A pipette's turning head hangs on its handle by this part, which is undone by hand when the head comes off and is wiped with 70% ethanol. Measured down from the handle's end face, which is 23 mm wide and must be clamped upward, an M18 × 1 spigot projects 5 mm; below it turns the head's neck, 14 mm across, with a 16.6 mm flange from 5 to 6.5 mm, and under the flange a wave spring of 14.2 × 16.6 mm must be held at a height of 2 mm, where it gives 45 N. The head's shoulder begins at 10.4 mm, a jammed tip ejector can pull the head down with 60 N, and the yearly need is 6,000.

This part does two jobs: it clamps the handle's end to the spigot, and it holds the spring that gives the head its friction. Its upper face lands on the handle, so the spring's height comes from the moulding and not from how hard the user tightens.

It is 10 mm long, which leaves 0.4 mm to the head, and 22.4 mm across, inside the handle's 23 mm. Five turns of thread engage. A 1.5 mm lip carries the spring. At 60 N the load acts 0.7 mm from the lip's root, which is 53 mm round: 60 × 0.7 / 53 / (1.5² / 6) = 2 MPa, so PC-ABS is ample.

The thread is moulded on a core that unscrews. The spring's chamber is therefore 16.9 mm wide, just within the thread's crests, and the 16.6 mm flange still passes.

Nine grip flutes deepen to 0.4 mm at the upper end and fade toward the head, so they release along the axis. They leave 1.7 mm of wall over the thread.

The part in FreeCAD (millimetres):

```python
"""Coupling nut. Z runs up from its lower face, next to the head; its upper face, at z = NUT_H, lands on the handle's end face."""

import FreeCAD as App
import Part
from FreeCAD import Vector

NUT_D = 22.4
NUT_H = 10
NUT_LIP = 1.5
NUT_FLUTES = 9
THREAD_D = 18
NUT_CHAMBER_D, NUT_THREAD_Z = 16.9, 3.8  # within the thread's crests, so that the core unscrews
NECK_D = 14
SEAM_EDGE = 0.4


def turned(*points):
    """A solid of revolution about Z, from (radius, z) points."""
    # drawn toward -Y, where the first flute takes away the seam of the top edge
    profile = [Vector(0, -radius, z) for radius, z in points]
    face = Part.Face(Part.makePolygon(profile + profile[:1]))
    return face.revolve(Vector(0, 0, 0), Vector(0, 0, 1), 360)


r, bore = NUT_D / 2, NECK_D / 2 + 0.15
nut = turned((bore, 0), (r, 0), (r - 0.1, NUT_H - SEAM_EDGE), (r - 0.1 - SEAM_EDGE, NUT_H), (THREAD_D / 2, NUT_H), (THREAD_D / 2, NUT_THREAD_Z),
             (NUT_CHAMBER_D / 2, NUT_THREAD_Z), (NUT_CHAMBER_D / 2 - 0.03, NUT_LIP), (bore, NUT_LIP))

# grip flutes that fade toward the head
flute = Part.makeCylinder(1.1, NUT_H, Vector(r + 0.8, 0, NUT_H * 0.7 - NUT_H / 2))
flute.rotate(Vector(r + 0.8, 0, NUT_H * 0.7), Vector(0, 1, 0), -4)
flutes = [flute.rotated(Vector(0, 0, 0), Vector(0, 0, 1), -90 + i * 360 / NUT_FLUTES) for i in range(NUT_FLUTES)]

result = nut.cut(flutes)
Part.show(result)
```
